- Six of these hold a cold aluminium plate above the steel floor of a laboratory cooler, and must pass hardly any heat.
- Heights are from the floor's upper face. The plate's underside is at 51.5 mm.
- From above, an M4 countersunk screw reaches 12 mm below the plate's underside. From below, an M4 screw reaches 10 mm above the floor.
- A 7.94 mm evaporator tube runs along the plate's underside on both sides, its axis 22 mm from the post's. Foam is cast round the post from 11.5 mm upward.
- The plate is at -15 °C and the floor at 23 °C. Meltwater can wet the foot.
- A hand pressing with 100 N on the plate's corner, outside the posts, puts up to 220 N of compression on one post and 80 N of pull on another.
- 1800 a year.

Heat is the difficulty here, more than load. Phenolic laminate conducts about 0.3 W/mK, stays stiff and takes a thread. It is turned from bar, which suits a plain round part at 1800 a year.

The length of 51.5 mm is the distance from floor to plate. Each end has its own M4 thread, 15 mm deep, which leaves 3 mm beyond the upper screw and 5 mm beyond the lower. The screw tips stay 29.5 mm apart, so no screw links plate and floor. Even if the screws conducted perfectly, one post would pass only 0.3 × 145 × 10⁻⁶ × 38 / 0.0295 = 0.06 W. A 3.3 mm bore, the tapping size for M4, runs right through.

At 14 mm diameter there are 5 mm of wall round the thread, and 11 mm of room for foam between post and tube. The weakest section sees 220 / (π/4 × (14² - 4²)) = 1.6 MPa, so strength doesn't decide the diameter. The outer edges have 0.5 mm chamfers.

The model, in CadQuery:

```python
"""Post."""

import cadquery as cq

T = 1.5
FLOOR_Z = 20  # fingers reach under the floor to carry it
PLATE_Z = 82
INSIDE_Z = FLOOR_Z + T
SKIN = 1
SPREADER_T = 8
SPREADER_Z = PLATE_Z - SKIN - SPREADER_T
POST_D, POST_L, POST_BORE, POST_THREAD, POST_CHAMFER = 14, SPREADER_Z - INSIDE_Z, 3.3, 15, 0.5

post = (
    cq.Workplane("XY")
    .circle(POST_D / 2)
    .extrude(POST_L)
    .edges("%CIRCLE")
    .chamfer(POST_CHAMFER)
    .faces(">Z")
    .workplane()
    .cboreHole(POST_BORE, 4, POST_THREAD)
    .faces("<Z")
    .workplane()
    .hole(4, POST_THREAD)
)

result = post
```
